- An intermediate shaft in a small spur gear train. The same shaft serves the elbow and the hand of a powered arm.
- Datum: midway between the frame plates, along the axis.
- Bearings: 3 mm bore, inner rings from 12 to 16 mm on either side. Only the inner ring, 5.8 mm across, may be touched.
- It carries a wheel with a 5 mm bore, 3 mm wide, at −11.7 to −8.7 mm, which must not slip.
- It drives a 60-tooth wheel: module 0.5, 20°, profile shift −0.3, 18 mm between centres, from −8.3 to −5.3 mm; ratio 5:1.
- Torque: 0.46 N m in use, 0.9 N m when the hand is forced open.
- Greased, both directions. 200 a year.

A ratio of 5:1 against 60 teeth means 12 teeth. That few would be undercut at 20°, so the pinion takes a profile shift of +0.3, which also matches the wheel's.

At 0.9 N m the tooth force is 0.9 / 0.003 = 300 N. On 3 mm of face that is roughly 670 MPa at the root, so I use 42CrMo4 hardened to 52 HRC. Teeth and shaft are one piece, because the root circle is only 5.05 mm and would leave 1 mm of wall round a 3 mm bore.

The shaft beside the teeth is 5.03 mm on one side and 5 mm on the other, both inside the root circle, so the hob runs through freely. The 5.03 mm seat presses into the wheel's bore, and the teeth's end face stops the wheel. Shoulders of 4.6 mm touch only the bearings' inner rings, with 0.05 mm of play at each end. Journals and seat are ground after hardening.

The part in CadQuery (millimetres):

```python
"""Second pinion."""

import math
import cadquery as cq


def polar(radius, angle):
    return radius * math.cos(math.radians(angle)), radius * math.sin(math.radians(angle))


PLATE, GAP = 3, 13  # the frame plates' thickness, and half the room between them
FACE = GAP + PLATE
FINE = 0.5
PINION_TEETH = 12
SHIFT = 0.3
BACKLASH = 0.04
SECOND_WHEEL_Z = -11.7
WHEEL_SEAT, GRIP_FIT = 5, 0.03
SECOND_TEETH = (-8.7, -5.2)
FINE_TIP = FINE * (PINION_TEETH + 2 + 2 * SHIFT)
SHOULDER = 11.95
SECOND_SHAFT = ((3, -FACE, -SHOULDER), (4.6, -SHOULDER, SECOND_WHEEL_Z), (WHEEL_SEAT + GRIP_FIT, SECOND_WHEEL_Z, SECOND_TEETH[0]), (FINE_TIP, *SECOND_TEETH),
                (5, SECOND_TEETH[1], 11), (4.6, 11, SHOULDER), (3, SHOULDER, FACE))


def spun(profile):
    """A profile of (radius, z) turned about Z."""
    return cq.Workplane("XZ").polyline(profile).close().revolve(360, (0, 0), (0, 1))


def stepped(sections, edge=0.3):
    """The profile of a shaft from its (diameter, from, to) sections, with a lead-in at each end."""
    points = [(d / 2, z) for d, z0, z1 in sections for z in (z0, z1)]
    (r0, z0), (r1, z1) = points[0], points[-1]
    return [(0, z0), (r0 - edge, z0), (r0, z0 + edge), *points[1:-1], (r1, z1 - edge), (r1 - edge, z1), (0, z1)]


def gear(module, teeth, shift, z):
    """A 20 degree involute outline with a tooth on +X."""
    pitch, pressure = module * teeth / 2, math.radians(20)
    base, tip, root = pitch * math.cos(pressure), pitch + module * (1 + shift), pitch - module * (1.25 - shift)
    involute = lambda a: math.tan(a) - a
    thick = module * (math.pi / 2 + 2 * shift * math.tan(pressure)) - BACKLASH
    half = lambda r: math.degrees(thick / 2 / pitch + involute(pressure) - involute(math.acos(min(base / r, 1))))
    at = lambda r, side, k: polar(r, 360 * k / teeth + side * half(r))
    start = max(base, root)
    middle = (start + tip) / 2
    outline = cq.Workplane("XY", origin=(0, 0, z)).moveTo(*at(root, -1, 0))
    for k in range(teeth):
        if k:
            outline = outline.lineTo(*at(root, -1, k))
        if root < base:
            outline = outline.lineTo(*at(base, -1, k))
        outline = (
            outline.threePointArc(at(middle, -1, k), at(tip, -1, k))
            .lineTo(*at(tip, 1, k))
            .threePointArc(at(middle, 1, k), at(start, 1, k))
        )
        if root < base:
            outline = outline.lineTo(*at(root, 1, k))
    return outline.close()


def toothed(module, teeth, shift, z0, z1):
    return gear(module, teeth, shift, z0).extrude(z1 - z0)


teeth = SECOND_TEETH

blank = cq.Workplane("XY", origin=(0, 0, teeth[0])).circle(10).extrude(teeth[1] - teeth[0])
shaft = (
    spun(stepped(SECOND_SHAFT))
    .cut(blank)
    .union(toothed(FINE, PINION_TEETH, SHIFT, *teeth))
)

result = shaft
```
